The liquid tank of a crop-spraying drone hangs under the battery tray and carries the pump. Datum: the ground below its centre; Y to the rear; mm.

- Holds 10 L and empties almost fully.
- Tray: underside at z 315.5; M5 screws from above at (±114, ±60).
- Legs, at y ±60: inner sides at x ±157 near the tray, wider below.
- Pump: M4 from below at x −19 (seat z 140) and x −83 (seat z 160), y ±42.
- Outlet: union ring M36 × 3 at the centre, sealing at z 123. Its strainer, 24 across, stands 40 up inside.
- Two filler caps, 50 mm thread, 4 pitch, at (±196, −98), lip at z 329, outside the tray.
- Each M5 screw carries 110 N at a 4 g landing; pressure inside 0.05 bar.
- Crop chemicals and sun; the level should show through.
- 200 a year, cheap tooling.

A hollow body with side necks, at 200 a year, suits rotational moulding: the mould is cheap and needs no core. Natural HDPE resists the chemicals and lets the level show. Sun would make it brittle, so the powder must be a UV-stabilised grade, without pigment.

The body is 300 × 276 mm, 7 mm clear of the legs, with a 3 mm wall. Below z = 230 the sides draw in, and the floor's faces fall at 15° and 21° to a sump, so little is left behind. Inside, it holds about 10.2 L.

Screws through the wall would leak. Eight blind nuts are moulded in instead, each with an anchor flange. A top nut's flange, 18 mm over an 11 mm body, spreads 110 N at 0.7 MPa.

The filler necks are horns that leave the sides and bend up past the tray. Their threads, and the drain neck's, are formed in the mould. The drain's crest is 35.4 mm, under size for the moulding's scatter. Its bore is drilled to 28 mm, so the strainer passes.

The model, in build123d:

```python
"""Tank. Its eight blind nuts stand in the mould, so no hole pierces the wall."""

import functools
import math
from build123d import *

BOTTOM_T = 2.5
SKID_X = 281
SKID_Z = 17
LEG_Y = 60
LEG_LEAN = 21
CLAMP_Z = 327
CLAMP_FOOT = (-56, -9)
CLAMP_SCREW_X = -48
TANK_W, TANK_D, TANK_CORNER, TANK_ROUND, TANK_WALL = 300, 276, 40, 15, 3
TANK_KNEE_Z, TANK_FLOOR_Z, TANK_FLOOR, TANK_FLOOR_CORNER = 230, 165, (176, 236), 20
SUMP_Z, SUMP_W, FLOOR_ROUND = 140, 48, 8  # the floor's faces fall 15 and 21 degrees to the middle, its rounded corners 12
SPOUT_D = 36
SPOUT_PITCH = 3
SPOUT_Z = 123
SPOUT_CREST, SPOUT_BORE = SPOUT_D - 0.6, 28  # under size by the moulding's scatter
SPOUT_GROOVE_DEEP, SPOUT_GROOVE_W, SPOUT_TURNS = 1.6, (0.8, 2.7), 5  # its thread: widths at root and crest
HORN_D, HORN_Y, HORN_Z, HORN_X, HORN_BEND, HORN_BLEND, NECK_TOP = 50, -98, 283, 196, 31, 5, 329
NECK_PITCH = 4
GASKET_SQUEEZE = 0.25
CAP_WALL = 2.5
CAP_H = 18
GASKET_T = 1.5
CAP_BORE = HORN_D + 0.3
CAP_BORE_DRAFT = 0.25
CAP_PLAY = 0.35
GROOVE_DEEP, GROOVE_W, GROOVE_START, GROOVE_TURNS = 1.2, (1, 2.4), 10.5, 3  # the neck's thread: widths at root and crest
NUT, NUT_L, NUT_ANCHOR_T, NUT_PROUD = {4: (8, 13, 8), 5: (11, 18, 6)}, 14, 1.5, 3  # moulded-in nuts: body, anchor flange and its depth
PUMP_X, PUMP_FEET = -51, [(x, y) for x in (32, -32) for y in (-42, 42)]
PUMP_SEAT_Z = 140
PUMP_SPACER = (8, 4.3, 20)


def both(half):
    return -half, half


LEAN = math.radians(LEG_LEAN)
CLAMP_X = SKID_X - (CLAMP_Z - SKID_Z) * math.tan(LEAN)
TRAY_Z = CLAMP_Z + CLAMP_FOOT[1]
TANK_TOP_Z = TRAY_Z - BOTTOM_T - NUT_PROUD
TANK_SCREWS = [(s * (CLAMP_X + CLAMP_SCREW_X), y) for s in (1, -1) for y in (-LEG_Y, LEG_Y)]
PUMP_NUTS = [(PUMP_X + x, y, PUMP_SEAT_Z + PUMP_SPACER[2] * (x < 0)) for x, y in PUMP_FEET]
CAP_Z = NECK_TOP + GASKET_T - GASKET_SQUEEZE
X = Vector(1, 0, 0)
Z = Vector(0, 0, 1)
UP = (Align.CENTER, Align.CENTER, Align.MIN)


def rod(at, along, d, length, mode=Mode.ADD):
    with Locations(Plane(at, z_dir=along)):
        Cylinder(d / 2, length, align=UP, mode=mode)


def turned(profile, mode=Mode.ADD):
    """Revolves (radius, z) points about Z."""
    with BuildSketch(Plane.XZ) as section:
        Polygon(*profile, align=None)
    revolve(section.sketch, Axis.Z, mode=mode)


@functools.cache
def tank_form(inset):
    """The tank with its two horns, sump and drain neck, with every face moved inward by inset."""
    falls = [math.atan2(TANK_FLOOR_Z - SUMP_Z, (w - SUMP_W) / 2) for w in TANK_FLOOR]
    sides = [math.atan2(TANK_KNEE_Z - TANK_FLOOR_Z, (top - w) / 2) for top, w in zip((TANK_W, TANK_D), TANK_FLOOR)]
    (in_x, up), (in_y, _) = [(inset * math.sin((a + b) / 2) / math.cos((a - b) / 2), inset * math.cos((a + b) / 2) / math.cos((a - b) / 2)) for a, b in zip(falls, sides)]
    with BuildPart() as part:
        with BuildSketch(Plane.XY.offset(SUMP_Z + inset)):
            RectangleRounded(SUMP_W - inset / 3, SUMP_W - inset / 3, TANK_FLOOR_CORNER)
        with BuildSketch(Plane.XY.offset(TANK_FLOOR_Z + up)):
            RectangleRounded(TANK_FLOOR[0] - 2 * in_x, TANK_FLOOR[1] - 2 * in_y, TANK_FLOOR_CORNER - in_y)
        for z in (TANK_KNEE_Z + inset / 3, TANK_TOP_Z - inset):
            with BuildSketch(Plane.XY.offset(z)):
                RectangleRounded(TANK_W - 2 * inset, TANK_D - 2 * inset, TANK_CORNER - inset)
        loft(ruled=True)
        for ring, radius in ((-1, TANK_ROUND), (2, TANK_ROUND), (1, FLOOR_ROUND)):
            fillet(part.edges().filter_by(lambda e: e.bounding_box().size.Z < 0.01).group_by(Axis.Z)[ring], radius - inset)
        rod((0, 0, SPOUT_Z), Z, SPOUT_CREST - 2 * inset, TANK_FLOOR_Z - SPOUT_Z)
        for way in (1, -1):
            start = (way * (TANK_W / 2 - TANK_CORNER), HORN_Y, HORN_Z)
            with BuildLine() as horn:
                FilletPolyline(start, (way * HORN_X, HORN_Y, HORN_Z), (way * HORN_X, HORN_Y, NECK_TOP), radius=HORN_BEND)
            with BuildSketch(Plane(start, z_dir=X)):
                Circle(HORN_D / 2 - inset)
            sweep(path=horn.line)
        roots = part.edges().filter_by(lambda e: all(abs(math.hypot(p.Y - HORN_Y, p.Z - HORN_Z) - HORN_D / 2 + inset) < 0.01 and abs(p.X) < TANK_W / 2 + 0.01 for p in (e @ 0, e @ 0.5, e @ 1)))
        fillet(roots, HORN_BLEND + inset)
    return part.part


def thread_turn(d, pitch, deep, widths, flank):
    """One turn of a neck's trapezoid, from a depth under its crest outward, starting on +X at Z = 0."""
    r = d / 2 - deep
    with BuildPart() as part:
        with BuildLine() as path:
            Helix(pitch, pitch, r)
        with BuildSketch(Plane.XZ):
            Polygon((r + 0.06, -widths[0] / 2), (r + flank, -widths[1] / 2), (r + 1.5 * flank, -widths[1] / 2), (r + 1.5 * flank, widths[1] / 2), (r + flank, widths[1] / 2), (r, widths[0] / 2), align=None)
        sweep(path=path.line, is_frenet=True)
    return part.part


def cap_bore(inset=0):
    """The line of the cap's drafted bore from top to rim, moved inward by inset."""
    return [(CAP_BORE / 2 - inset, 0), (CAP_BORE / 2 + CAP_BORE_DRAFT - inset, CAP_WALL - CAP_H)]


@functools.cache
def tank_outside():
    with BuildPart() as taper:
        turned([*cap_bore(CAP_PLAY), *reversed(cap_bore())])
    groove = thread_turn(HORN_D, NECK_PITCH, GROOVE_DEEP, GROOVE_W, GROOVE_DEEP + 0.1)
    spout_groove = thread_turn(SPOUT_CREST, SPOUT_PITCH, SPOUT_GROOVE_DEEP, SPOUT_GROOVE_W, SPOUT_GROOVE_DEEP + 0.1)
    with BuildPart() as part:
        add(tank_form(0))
        for x in both(HORN_X):
            add(Pos(x, HORN_Y, CAP_Z) * taper.part, mode=Mode.SUBTRACT)
            for k in range(GROOVE_TURNS):
                add(Pos(x, HORN_Y, NECK_TOP - GROOVE_START + k * NECK_PITCH) * groove, mode=Mode.SUBTRACT)
        for k in range(SPOUT_TURNS):
            add(Pos(0, 0, SPOUT_Z + (k - 0.5) * SPOUT_PITCH) * spout_groove, mode=Mode.SUBTRACT)
    return part.part


def spout_lining():
    """What the melt builds up behind the drain neck's groove, drilled to the bore."""
    bore, inside, crest = SPOUT_BORE / 2, SPOUT_CREST / 2 - TANK_WALL, SPOUT_CREST / 2
    with BuildPart() as part:
        turned([(bore, SPOUT_Z), (crest, SPOUT_Z), (crest, SUMP_Z), (inside, SUMP_Z), (bore, SUMP_Z - inside + bore)])
    return part.part


TANK_NUTS = [(5, Pos(*p, TANK_TOP_Z + NUT_PROUD)) for p in TANK_SCREWS] + [(4, Pos(p) * Rot(180, 0, 0)) for p in PUMP_NUTS]


@functools.cache
def nut_form(d, skin=0):
    """The outside of a moulded-in nut, whose face is Z = 0; with a skin, the boss that the melt builds over it."""
    body, anchor, deep = NUT[d]
    with BuildPart() as part:
        for across, top, bottom in ((body, 0, NUT_L), (anchor, deep, deep + NUT_ANCHOR_T)):
            with BuildPart() as step:
                rod((0, 0, skin - top), -Z, across + 2 * skin, bottom - top + 2 * skin)
                if skin:
                    fillet(step.edges().filter_by(GeomType.CIRCLE), skin)
    return part.part


with BuildPart() as part:
    add(tank_outside())
    with BuildPart(mode=Mode.SUBTRACT):
        add(tank_form(TANK_WALL))
        for d, place in TANK_NUTS:
            add(place * nut_form(d, TANK_WALL), mode=Mode.SUBTRACT)
        add(spout_lining(), mode=Mode.SUBTRACT)
    for d, place in TANK_NUTS:
        add(place * nut_form(d), mode=Mode.SUBTRACT)

result = part.part
```
